Please design the removable cover of a smoke filter box; one per machine, 120 a year. Nurses take it off to change filters, without tools.

Datum: the middle of the box's sealing face. The opening is 200 mm wide and runs from 142 mm below the datum to 140 mm above. Flat flanges surround it: at the sides out to 121.5 mm and up to 148 mm, above the opening up to 162 mm; below, the face runs on well past that. Threaded M4 inserts sit at x = ±112.5, y = ±117 mm.

A foam frame, 6 mm thick, is bonded to the cover. Sleeves at the screws, 8 mm outside and 4.3 mm inside, are bonded to it too and hold the cover 4 mm off the flanges.

The box runs under suction; take 1 kPa. The smoke carries tar and moisture, and the inside gets wiped with solvent.

Suction helps: 1 kPa over 0.20 x 0.28 m pulls the cover on with about 56 N. The screws only have to squeeze the foam by a third, down to the sleeves.

So a flat sheet will do. It measures 243 x 324 mm, which covers the flanges to their edges at the sides and top. The corners are rounded by 6 mm, since bare hands hold it.

Tar, moisture and solvent would work under a coating, so it is stainless 304, laser-cut and passivated. At 1.5 mm it weighs about 0.9 kg.

Four 5 mm holes take M4 thumb screws with half a millimetre of play all round. The sleeves leave only 0.15 mm, so they are to be bonded on with the screws in the box's inserts, where they find their places behind the wider holes. Fewer screws make a quicker filter change, but they stand up to 234 mm apart, and a flat sheet can bow between them. Whether the foam still seals halfway is to be tested with smoke; a folded edge would be the remedy.

CAD program (CadQuery, mm):

```python
"""Filter cover. z = 0 is its inner face, 4 mm in front of the box's sealing face; +z points away from the box."""

import cadquery as cq

BOX = 200
BOX_H = 420
BOX_T = 1.5
BOX_LIP = 20
BOX_DECK = 130


def corners(w, h):
    return [(x * w / 2, y * h / 2) for x in (-1, 1) for y in (-1, 1)]


BOX_LID = BOX_H - 6
BOX_COVER = (BOX + 2 * BOX_T + 2 * BOX_LIP, BOX_LID - BOX_DECK + 2 * BOX_LIP)


def box_cover_screws():
    return corners(BOX + 2 * BOX_T + BOX_LIP + 2, BOX_COVER[1] - 90)


thickness = BOX_T

result = (
    cq.Workplane("XY")
    .rect(*BOX_COVER)
    .extrude(thickness)
    .edges("|Z")
    .fillet(6)
    .faces(">Z")
    .workplane(origin=(0, 0, 0))
    .pushPoints(box_cover_screws())
    .hole(5)
)
```
